Small gear for a cassette gripper, one in each, 40 a year. It sits on the gear motor's 6 mm shaft and drives two things at once: a brass sector with 12 teeth of a 150-tooth gear, module 1, 20° pressure angle, which swings 19° about a pivot 84 mm from the shaft; and a brass idler with 18 teeth, 18 mm from the shaft.

Take the motor bracket's face as zero. Both mating gears have their teeth from 10 to 18 mm, and the shaft ends at 18 mm. It has a flat, 0.5 mm deep, along its outer part. The idler has a 13 mm hub beside the space between bracket and teeth.

The motor gives 1 N·m, and all of it can land on one mesh. It must come off for service. Wafers lie below, so lubrication is sparse.

Centre distance and module leave only one tooth count: 2 × 84 − 150 = 18. That is just enough to avoid undercut at 20°.

The tooth force is 1 N·m / 9 mm = 111 N. On 8 mm of width, with a form factor of about 0.3, it bends the root with some 46 MPa, which C45 carries easily. Steel also runs well on brass with little grease. The sector's 19° turn the pinion by 19 × 150 / 18 = 158°, less than one turn, so its teeth work hardly more often than the sector's.

The blank is turned and its 6 mm bore reamed in one chucking, so the teeth hobbed on it run true. They are cut 0.1 mm thin for backlash.

A hub, 15 mm across and 7 mm long, fills the space toward the bracket, leaving 3 mm free there and 4 mm to the idler's hub. An M3 set screw in it bears on the shaft's flat, and the pinion pulls off once that is loosened.

CAD program (CadQuery, mm):

```python
"""Pinion. z = 0 is the teeth's face toward the bracket, 10 mm from the bracket's own face; +z points away from the bracket."""

import math
import cadquery as cq

MODULE = 1
PINION_TEETH = 18
BACKLASH = 0.1
SECTOR_THICK = 8
PINION_HUB = (15, 7)
GRIP_SHAFT = (6, 24)


def tan(angle):
    return math.tan(math.radians(angle))


def polar(r, angle):
    return r * math.cos(math.radians(angle)), r * math.sin(math.radians(angle))


def gear_outline(teeth):
    """A ring of involute teeth; tooth 0 points along x."""
    pitch_r = MODULE * teeth / 2
    base_r, root_r, tip_r = polar(pitch_r, 20)[0], pitch_r - 1.25 * MODULE, pitch_r + MODULE

    def half(r):
        roll = math.degrees(math.acos(min(base_r / r, 1)))
        return math.degrees((math.pi * MODULE - 2 * BACKLASH) / (4 * pitch_r) + tan(20) - tan(roll)) - 20 + roll

    radii = [root_r + (tip_r - root_r) * k / 4 for k in range(5)]
    return [polar(r, 360 * i / teeth + side * half(r)) for i in range(teeth) for side in (-1, 1) for r in radii[::-side]]


hub, length = PINION_HUB

pinion = (
    cq.Workplane("XY")
    .circle(hub / 2)
    .extrude(-length)
    .polyline(gear_outline(PINION_TEETH))
    .close()
    .extrude(SECTOR_THICK)
    .faces("<Z")
    .workplane()
    .hole(GRIP_SHAFT[0])
)
pinion = pinion.faces("<Z").edges().chamfer(0.3)
pinion = pinion.faces(">Z").edges("%CIRCLE").chamfer(0.3)

# screw hole through one wall of the hub, along +y
pinion_screw = cq.Workplane("XZ").center(0, -length / 2).circle(3 / 2).extrude(-hub)

result = pinion.cut(pinion_screw)
```
